The operator's controls sit on the front of a steel tray, over the opening through which the tray is serviced. The part that carries them must close that opening and come off in one go. Twelve a year.

Measured from the opening's centre:
- Opening 410 × 84 mm, in a front 500 mm wide and 130 mm high. M4 threads at x = 0 and ±220, y = ±51.
- Emergency stop with a 40 mm head and two push buttons with 29.5 mm bezels, all for standard 22.3 mm holes.
- Display for a 76 × 34 mm cut-out; its catches grip a 2 mm sheet.
- Two pressure regulators with 39 mm necks, 42 mm square bodies behind and 48 mm nuts in front.
- An M4 earth stud on the inside.

The stop is struck by hand, with perhaps 100 N. The front is wiped with a damp cloth.

Everything here is a hole in a flat sheet, so it is one laser-cut blank without a bend. The display's catches set the thickness at 2 mm. Stainless 304 stands wiping without paint, which also leaves bare metal for the earth stud.

The blank is 470 × 120 mm and overlaps the opening by 30 mm at the ends and 18 mm above and below. Six 4.5 mm holes take its screws.

The stop is at x = -180, only 25 mm from the opening's edge, so the tray's front backs it up when it is struck. The next button, at -120, leaves 25 mm beside the mushroom head. The second is at -80 and the display at -15. The regulators, at 122 and 182, have 12 mm between their nuts, and the outer body clears the opening's end by 2 mm. The cut edges are brushed to a 0.3 mm break; round holes keep their sharp edges for the clinched stud.

The model, in CadQuery:

```python
"""Control panel."""

import cadquery as cq

CLEAR = {3: 3.4, 4: 4.5, 5: 5.5, 6: 6.6, 8: 9}
EDGE_BREAK = 0.3  # brushed off the cut edges that a hand meets
TRAY_T = 2
PANEL_HOLE = 22.3
COVER = (470, 120)
COVER_R = 5
COVER_SCREW = (220, 51)
STOP_X, START_X, RESET_X = -180, -120, -80
DISPLAY_X, DISPLAY_CUT = -15, (76, 34)
TEST_REG_X = 122
CYL_REG_X = 182
REG_HOLE = 39.5
COVER_EARTH = (-150, -30)
STUD_D = 4

COVER_SCREWS = [(k * COVER_SCREW[0], s * COVER_SCREW[1]) for k in (-1, 0, 1) for s in (-1, 1)]

display = (
    cq.Workplane("XY")
    .center(DISPLAY_X, 0)
    .rect(*DISPLAY_CUT)
    .extrude(TRAY_T)
    .edges("|Z")
    .fillet(1)
)

panel = (
    cq.Workplane("XY")
    .rect(*COVER)
    .extrude(TRAY_T)
    .edges("|Z")
    .fillet(COVER_R)
    .cut(display)
    .faces("|Z")
    .edges()
    .chamfer(EDGE_BREAK)
)

# Round holes are left out of the edge break: clinch nuts and studs need them square.
panel = (
    panel.faces(">Z")
    .workplane(origin=(0, 0, 0))
    .pushPoints(COVER_SCREWS)
    .hole(CLEAR[4])
    .pushPoints([(x, 0) for x in (STOP_X, START_X, RESET_X)])
    .hole(PANEL_HOLE)
    .pushPoints([(TEST_REG_X, 0), (CYL_REG_X, 0)])
    .hole(REG_HOLE)
    .pushPoints([COVER_EARTH])
    .hole(STUD_D)
)

result = panel
```
